Where a lamp's 15 mm upper tube, of plated steel, enters the lower one, it needs a bearing that lets it slide 93.5 mm and turn, and that carries the parts which lock it. From the lower tube's end face as zero (22 mm outside, tapped M20x1, 20 mm deep), a split grip sleeve must stand at +15.5 mm without turning, held by its two opposite lugs, 3.7 mm wide, 2 mm high and reaching 9.1 mm from the axis; a collar with an M20x1 thread from +3 to +18.5 mm screws down around it by up to 1.5 mm, its 22.3 mm skirt hiding the joint. A strip on the upper tube, between 7.5 and 9.1 mm radius, must be stopped at −18 mm, side load reaches 63 N, and we build 12,000 lamps a year for indoor use.

Brass suits a steel tube that slides by hand without grease, and it turns quickly from bar. The bore is 15.2 mm, 0.2 mm over the tube, and runs the full 33.5 mm length.

A 22 mm flange, 1.5 mm thick, seats on the lower tube's end. That fixes the sleeve's height whatever the thread does, and leaves the collar its 1.5 mm of travel. Below the flange an 18 mm M20x1 spigot screws into the tube, and its end face is the stop for the strip. Above it a 14 mm M20x1 thread takes the collar.

Two notches across the top, 4 mm wide and 2.5 mm deep, do two jobs. A driver turns the gland home by them, then the sleeve's lugs drop in and keep it from turning. The thread reliefs still leave 1.7 mm of wall.

The model, in CadQuery:

```python
"""Gland. z = 0 is its top, 15.5 mm above the lower tube's end face; z points up."""

import cadquery as cq

RELIEF_W = 1.8
LEAD = 0.7
EDGE = 0.5  # radius of turned corners
LOWER_D = 22
LOWER_THREAD = 20
LOWER_SPIGOT = 18
GLAND_OUT, FLANGE_T, GLAND_BORE, NOTCH_W, NOTCH_DEEP = 14, 1.5, 15.2, 4, 2.5
GLAND_L = GLAND_OUT + FLANGE_T + LOWER_SPIGOT


def spigot(d, length, z=0, way=-1):
    """Corners of a threaded spigot with its relief, from the shoulder at z to the tip."""
    r, root = d / 2, d / 2 - LEAD
    return [(root, z), (root, z + way * RELIEF_W), (r, z + way * (RELIEF_W + LEAD)), (r, z + way * (length - LEAD)), (root, z + way * length)]


flange, seat = LOWER_D / 2, -GLAND_OUT - FLANGE_T

body = (
    cq.Workplane("XZ")
    .polyline([(0, 0), *spigot(LOWER_THREAD, GLAND_OUT, -GLAND_OUT, 1)[::-1], (flange, -GLAND_OUT), (flange, seat),
               *spigot(LOWER_THREAD, LOWER_SPIGOT, seat), (0, -GLAND_L)])
    .close()
    .revolve(360, (0, 0, 0), (0, 1, 0))
)

# round the roots of both spigots where they meet the flange
body = body.edges().filter(
    lambda e: e.geomType() == "CIRCLE"
    and e.radius() < LOWER_THREAD / 2
    and seat - 0.1 < e.Center().z < -GLAND_OUT + 0.1
).fillet(EDGE)

# bore, countersunk at both ends
body = body.faces(">Z").workplane().cskHole(GLAND_BORE, GLAND_BORE + EDGE, 90)
body = body.faces("<Z").workplane().cskHole(GLAND_BORE, GLAND_BORE + EDGE, 90)

# notch across the top
notch = cq.Workplane("XY", origin=(0, 0, -NOTCH_DEEP)).box(
    NOTCH_W, LOWER_D, NOTCH_DEEP, centered=(True, True, False)
)

result = body.cut(notch)
```
